Cover for one side of a toy robot arm's head. It hides the mechanism's top edge and gives children places for add-ons. Datum: the axis of the one kit pin that holds it, at the middle of the pin's collar, 0.3 mm above the frame below. Directions are forward, inward to the head's middle, and up.

- The pin stands upright and needs a standard hole: 4.9 mm, counterbored 6.2 mm, seats 6.4 mm apart, middle 4 mm up.
- Four such holes face forward: at 0, 8 and 16 mm inward, 4 mm up, and at 16 mm inward, 12 mm up.
- A servo stands in the way from 17.9 mm inward, 4.9 mm high, from 0.7 mm ahead of the pin to 22.1 mm behind it.
- A loose lead runs beyond 20 mm inward, and a moving link beyond 36 mm behind.
- Handling loads only.
- 10,000 a year.

A cover that carries only its own weight can be thin, so this is an ABS moulding with a 1.3 mm skin, curved as a quarter ellipse from the flat inner edge to the outside.

The front is thick where it has work to do. Its 7.1 mm depth gives the four forward holes their waist and counterbore, and one slide forms them all with the window above. Behind that the underside and inner side are open, which clears the servo and lets the core rise straight up under the skin.

A column about 8.6 mm wide, joined to the thick front, comes down round the upright pin. A plain column would block the forward hole at 0 mm inward: the hole would end 3.5 mm behind its middle, where a kit pin needs 3.9 mm and room for its 5.5 mm lip, so the pin would stop 0.4 mm short and not snap in. So the column has a groove against the back of the thick front, 1 mm from front to back at its foot: right across the column up to the hole's middle, and above that a half circle 5.8 mm across. This gives the pin 4.1 mm behind the hole's middle. It leaves 0.9 mm of wall on the outside, and the core forms it from below. The hole 12 mm up has the same half circle, sunk into the skin: the full skin would leave a lip 2.5 mm above the hole's middle, and it needs 2.75 mm. At least 0.8 mm of wall is left there. The part ends 27 mm behind the pin, 9 mm short of the moving link, with its outer rear corner cut at a slant and its lower edge rising to the rear.

With a single pin, only friction keeps the cover from being turned by hand.

The part in FreeCAD (millimetres):

```python
"""Far fairing, in the head's axes: x runs to the rear, y outward from the head's middle, z up. The brief's datum lies at (-40, 24, 4)."""

import math
import FreeCAD as App
import Part
from FreeCAD import Vector

X = Vector(1, 0, 0)
Y = Vector(0, 1, 0)
Z = Vector(0, 0, 1)
PITCH = 8
BEAM_W = 7.4
BEAM_T = 7.8
HOLE = 4.9
CBORE = 6.2
SEAT = 3.2  # from a hole's middle to the floor of its counterbores
DRAFT = 0.6
LEAN = math.tan(math.radians(DRAFT))
FAIRING_FRONT, FAIRING_REAR = -51.9, -13
FAIRING_IN, FAIRING_OUT, FAIRING_LOW, FAIRING_TOP, FAIRING_CROWN = 4.2, 27.8, 4.2, 19.8, 9
FAIRING_SKIN = 1.3
FAIRING_HOLES = ((8, 8), (16, 8), (24, 8), (8, 16))
FAIRING_FOOT = (-40, 24)
FAIRING_PLAN = ((-53, 3), (FAIRING_REAR, 3), (FAIRING_REAR, 8), (-30, 29), (-53, 29))
FAIRING_SWEEP = ((-35, 0), (0, 0), (0, 12.5), (-28, 12.5), (-35, 7.5))  # under the skin's rising edge
BOSS = 8.2
LIP_ROOM, LIP_GROOVE = 5.8, 1  # round a pin's 5.5 lip, and from front to back

back, eye = FAIRING_FRONT + SEAT + BEAM_T / 2, FAIRING_HOLES[0][1]


def polygon(points):
    return Part.Face(Part.makePolygon(points + points[:1]))


def turned(*profile):
    return polygon([Vector(r, 0, z) for r, z in profile]).revolve(Vector(0, 0, 0), Z, 360)


def across(*profile):
    """A profile in x and z, drawn outward over the whole width."""
    return polygon([Vector(x, 0, z) for x, z in profile]).extrude(Y * (4 * PITCH))


def pin_hole(lead=1):
    """Through a beam: a waist in the middle, a counterbore at each end."""
    half = [(HOLE / 2 + SEAT * LEAN, SEAT), (CBORE / 2, SEAT), (CBORE / 2 + lead * LEAN, SEAT + lead), (0, SEAT + lead)]
    return turned(*[(r, -z) for r, z in half[::-1]], (HOLE / 2, 0), *half)


def side_hole(lead=PITCH, end=SEAT + 0.3):
    """A pin hole that one core pin forms from +z."""
    return turned((0, -end), (HOLE / 2 - 0.02, -end), (HOLE / 2 - 0.02 + (SEAT + end) * LEAN, SEAT), (CBORE / 2, SEAT), (CBORE / 2 + lead * LEAN, lead), (0, lead))


def fairing_ellipse(inset, x=FAIRING_FRONT):
    return Part.Ellipse(Vector(x, FAIRING_OUT - inset, eye), Vector(x, FAIRING_CROWN, FAIRING_TOP - inset), Vector(x, FAIRING_CROWN, eye))


def fairing_body(length, inset=0):
    """In the head's y and z: a quarter ellipse on a flat foot. Drawn from the front face back."""
    def at(y, z):
        return Vector(FAIRING_FRONT, y, z)

    inner, outer, top = FAIRING_IN + inset, FAIRING_OUT - inset, FAIRING_TOP - inset
    corner = at(inner + 0.15, top)
    if inset:
        start = at(inner, eye)
        low = [Part.LineSegment(start, at(outer, eye)).toShape()]
    else:
        r = eye - FAIRING_LOW
        d = r * math.sqrt(0.5)
        # the leaning inner side meets the foot's round just above the eye
        t = 2 * r * 0.15 / (0.15 ** 2 + (top - eye) ** 2)
        start = at(inner + 0.15 * t, eye + (top - eye) * t)
        low = [
            Part.Arc(start, at(inner + r - d, eye - d), at(inner + r, FAIRING_LOW)).toShape(),
            Part.LineSegment(at(inner + r, FAIRING_LOW), at(outer - r, FAIRING_LOW)).toShape(),
            Part.Arc(at(outer - r, FAIRING_LOW), at(outer - r + d, eye - d), at(outer, eye)).toShape(),
        ]
    edges = [
        fairing_ellipse(inset).toShape(0, math.pi / 2),
        Part.LineSegment(at(FAIRING_CROWN, top), corner).toShape(),
        Part.LineSegment(corner, start).toShape(),
    ]
    body = Part.Face(Part.Wire(edges + low)).extrude(X * length)
    upper = [e for e in body.Edges if abs(e.CenterOfMass.y - corner.y) < 0.01 and abs(e.CenterOfMass.z - corner.z) < 0.01]
    return body.makeFillet(BEAM_W / 2 - inset, upper)


def fairing_room(inset):
    """Under the skin, from the front face back."""
    return fairing_body(6 * PITCH, inset).multiFuse([
        Part.makeBox(6 * PITCH, 4 * PITCH, eye, Vector(FAIRING_FRONT, 0, 0)),
        Part.makeBox(6 * PITCH, FAIRING_CROWN, FAIRING_TOP - PITCH / 2, Vector(FAIRING_FRONT, 0, 0)),
        across(*FAIRING_SWEEP),
    ]).removeSplitter()


def fairing_foot():
    """A round boss that runs into the front beam, narrowing downward."""
    x, y = FAIRING_FOOT
    low, top = -1, FAIRING_TOP
    r = BOSS / 2 + 0.3
    r_low = r - (top - low) * LEAN
    end = polygon([Vector(x, y, low), Vector(x, y - r_low, low), Vector(x, y - r, top), Vector(x, y, top)]).revolve(Vector(x, y, 0), Z, 180)
    web = polygon([Vector(x, y - r_low, low), Vector(x, y + r_low, low), Vector(x, y + r, top), Vector(x, y - r, top)]).extrude(X * -PITCH)
    return end.fuse(web).removeSplitter()


def fairing_groove():
    """For the pins' lips behind the outermost and the upper forward hole; the core forms it from below."""
    r = LIP_ROOM / 2
    arches = []
    for y, z in FAIRING_HOLES[2:]:
        a, b = Vector(FAIRING_FRONT, y - r, z), Vector(FAIRING_FRONT, y + r, z)
        a0, b0 = Vector(a.x, a.y, 0), Vector(b.x, b.y, 0)
        arch = Part.Wire([
            Part.Arc(a, Vector(FAIRING_FRONT, y, z + r), b).toShape(),
            Part.LineSegment(b, b0).toShape(),
            Part.LineSegment(b0, a0).toShape(),
            Part.LineSegment(a0, a).toShape(),
        ])
        arches.append(Part.Face(arch).extrude(X * (2 * PITCH)))
    room = Part.makeBox(2 * PITCH, 4 * PITCH, eye, Vector(FAIRING_FRONT, 0, 0)).multiFuse(arches).removeSplitter()
    low = FAIRING_LOW - 0.1
    lean = (FAIRING_TOP - low) * LEAN
    return room.common(across((back - 1, low), (back + LIP_GROOVE, low), (back + LIP_GROOVE - lean, FAIRING_TOP), (back - 1 + lean, FAIRING_TOP)))


def fairing_window(lead=1):
    x = FAIRING_FRONT - lead
    window = Part.Face(Part.Wire([fairing_ellipse(FAIRING_SKIN, x).toShape()])).extrude(X * (lead + 5))
    return window.common(Part.makeBox(lead + 5, 2 * PITCH, PITCH, Vector(x, 12.2, 12.2)))


def plan_side(a, b):
    """All that lies outside one side of the plan, which leans inward by the draft."""
    a, b = Vector(a[0], a[1], 0), Vector(b[0], b[1], 0)
    along = (b - a).normalize()
    inward = Vector(-along.y, along.x, 0)
    height = FAIRING_TOP + 1
    start = a - along * 40
    return polygon([
        start,
        start + Z * height + inward * (height * LEAN),
        start + Z * height - inward * 40,
        start - inward * 40,
    ]).extrude(along * 80)


hollow = fairing_room(FAIRING_SKIN).cut(fairing_foot())
hollow = hollow.fuse(fairing_groove()).removeSplitter()
hollow = hollow.common(across(
    (back - FAIRING_LOW * LEAN, 0),
    (PITCH, 0),
    (PITCH, FAIRING_TOP),
    (back + (FAIRING_TOP - FAIRING_LOW) * LEAN, FAIRING_TOP),
))

part = fairing_body(FAIRING_REAR - FAIRING_FRONT).cut(hollow)
for a, b in zip(FAIRING_PLAN[1:3], FAIRING_PLAN[2:4]):
    part = part.cut(plan_side(a, b))

low = FAIRING_LOW - 0.1
boss = Part.makeCone(BEAM_W / 2 - (eye - low) * LEAN, BEAM_W / 2, eye - low, Vector(*FAIRING_FOOT, low))
part = part.fuse(boss).removeSplitter()
part = part.cut(pin_hole(PITCH).translated(Vector(*FAIRING_FOOT, PITCH)))
for y, z in FAIRING_HOLES:
    place = App.Placement(Vector(FAIRING_FRONT + BEAM_T / 2, y, z), App.Rotation(Y, -90))
    part = part.cut(side_hole().transformed(place.toMatrix()))
part = part.cut(fairing_window())

result = part.removeSplitter()
Part.show(result)
```
